Two work lamps stand on the nose of a tracked mower, where branches and boots will hit them. Design one guard for both that still lets them light the ground ahead.

Datum: centre of the machine, top of the mounting plate, line of its two 9 mm holes; forward is negative y. The holes are at x ±102. The plate reaches x ±118 and from y -30 to 22. Each lamp fills x 176 to 280, y -28 to 18, z 16 to 80, and shines forward. A bumper passes below the front, its top at z -7.

People lean on the nose with a hand or a knee. The lamps' aluminium bodies can take that. Rain and mud must run out. We need 400 a year.

One sheet can guard both lamps. I fold it from 2 mm DC01: a flat strip on the mounting plate that rises at each end to a hood. No press tool is needed, and two M8 bolts hold it.

The hood's roof is 2 above the lamp. When someone leans on it, it bends until it rests on the lamp, so the sheet needs no extra ribs.

In front, a face is folded down from the roof, 3 ahead of the lamp. It has five slots, 7.5 high at a pitch of 12, which leave 68% of the slotted height open. But they slant inward past the lamp and end 12 below its top, so only 41% of the lamp's face is open. The rest of the light is lost to the bars and the closed margins, the price of keeping branches out. The same slots moved 12 outward and 6 up would open 51%, so they should be moved before the first sheet is cut.

The lower edge hangs free, 7 above the bumper, and the outer side is open, so water and mud fall out. The slotted faces are folded first and the hoods after. Powder coat follows.

The part in FreeCAD (millimetres):

```python
"""Lamp panel. A strip that rises to a hood at each end; each hood has a slotted face folded down.

Drawn at its place in the machine: the brief's datum lies at x 0, y -394, z 336.
"""

import math
import FreeCAD as App
import Part
from FreeCAD import Vector

CLEAR = {3: 3.4, 4: 4.5, 5: 5.5, 6: 6.6, 8: 9, 10: 11, 12: 12.5, 20: 20.5}  # holes for screws
PLATE, SHEET = 4, 2  # frame and covers; each is bent on a radius of its thickness
RAIL_Z = 332


def reach(start, length, angle):
    """The point at that length from start; the angle is counted from the first axis toward the second."""
    return (start[0] + length * math.cos(math.radians(angle)), start[1] + length * math.sin(math.radians(angle)))


def bearing_to(a, b):
    return math.degrees(math.atan2(b[1] - a[1], b[0] - a[0]))


PANEL_Y, PANEL_BOLT = (-427, -368), (102, -394)
PANEL_Z = RAIL_Z + PLATE
HOOD_FOOT_X, HOOD_TOP_X, HOOD_X, HOOD_Z, HOOD_KNEE_Z, HOOD_LOW_X = 123, 165, 289, 420, 392, 262
HOOD_SLOTS, HOOD_SLOT_PITCH, HOOD_SLOT_H, HOOD_SLOT_L = 5, 12, 7.5, 102


def outline(points):
    """The face of a polygon; a third number rounds that corner."""
    corners, edges = [], []
    for before, here, after in zip(points[-1:] + points[:-1], points, points[1:] + points[:1]):
        p = Vector(*here[:2])
        if len(here) == 2:
            corners.append((p, p, p))
            continue
        a, b = (Vector(*before[:2]) - p).normalize(), (Vector(*after[:2]) - p).normalize()
        half = a.getAngle(b) / 2
        back = here[2] / math.tan(half)
        middle = p + (a + b).normalize() * (here[2] / math.sin(half) - here[2])
        corners.append((p + a * back, middle, p + b * back))
    for (start, middle, end), following in zip(corners, corners[1:] + corners[:1]):
        if (end - start).Length > 1e-6:
            edges.append(Part.Arc(start, middle, end).toShape())
        if (following[0] - end).Length > 1e-6:
            edges.append(Part.LineSegment(end, following[0]).toShape())
    return Part.Face(Part.Wire(edges))


def strip(points, t, r=None):
    """The section of a folded sheet: points are the corners of one face, the metal lies to their left, r is the inner radius."""
    r = r or t
    ways = [bearing_to(a, b) for a, b in zip(points, points[1:])]
    near, far = [points[0]], [reach(points[0], t, ways[0] + 90)]
    for p, a, b in zip(points[1:], ways, ways[1:]):
        turn = (b - a + 180) % 360 - 180
        near.append((*p, r + t if turn > 0 else r))
        far.append((*reach(p, t / math.cos(math.radians(turn / 2)), a + turn / 2 + 90), r if turn > 0 else r + t))
    return outline(near + [points[-1], reach(points[-1], t, ways[-1] + 90)] + far[::-1])


def slot(a, b, width):
    """A bar with round ends about a and b."""
    a, b = Vector(*a), Vector(*b)
    along = (b - a).normalize() * (width / 2)
    side = Vector(-along.y, along.x, 0)
    return Part.Face(Part.Wire([
        Part.LineSegment(a - side, b - side).toShape(),
        Part.Arc(b - side, b + along, b + side).toShape(),
        Part.LineSegment(b + side, a + side).toShape(),
        Part.Arc(a + side, a - along, a - side).toShape(),
    ]))


def across(y):
    """The plane at y, with x and z as its axes; it faces forward."""
    return App.Placement(Vector(0, y, 0), App.Rotation(Vector(1, 0, 0), 90))


low, fold_z, fold_y = PANEL_Z + SHEET, HOOD_Z - 2 * SHEET, PANEL_Y[0] + 2 * SHEET
lean = (HOOD_TOP_X - HOOD_FOOT_X) / (HOOD_Z - low)

top = strip([(HOOD_X, HOOD_Z), (HOOD_TOP_X, HOOD_Z), (HOOD_FOOT_X, low), (0, low)], SHEET)
top = top.extrude(Vector(0, 0, PANEL_Y[1] - fold_y))
top.Placement = across(PANEL_Y[1])

# section in y and z, drawn out along x
fold = strip([(fold_y + 1, HOOD_Z), (PANEL_Y[0], HOOD_Z), (PANEL_Y[0], fold_z - 3)], SHEET)
fold = fold.extrude(Vector(0, 0, HOOD_TOP_X + 5 - HOOD_X))
fold.Placement = App.Placement(Vector(HOOD_X, 0, 0), App.Rotation(Vector(1, 1, 1), 120))

front = outline([(HOOD_TOP_X - 6 * lean, fold_z - 2), (HOOD_FOOT_X, PANEL_Z, 2), (HOOD_LOW_X, PANEL_Z, 3), (HOOD_X, HOOD_KNEE_Z, 5), (HOOD_X, fold_z - 2)])
front = front.extrude(Vector(0, 0, SHEET))
for k in range(HOOD_SLOTS):
    z = HOOD_Z - 20 - k * HOOD_SLOT_PITCH
    x = HOOD_FOOT_X + (z - low) * lean + 15
    front = front.cut(slot((x, z), (x + HOOD_SLOT_L - HOOD_SLOT_H, z), HOOD_SLOT_H).extrude(Vector(0, 0, SHEET)))
front.Placement = across(PANEL_Y[0] + SHEET)

panel = top.fuse(fold).fuse(front).removeSplitter()
panel = panel.cut(Part.makeCylinder(CLEAR[8] / 2, SHEET, Vector(*PANEL_BOLT, PANEL_Z)))
panel = panel.fuse(panel.mirror(Vector(0, 0, 0), Vector(1, 0, 0))).removeSplitter()

result = panel
Part.show(result)
```
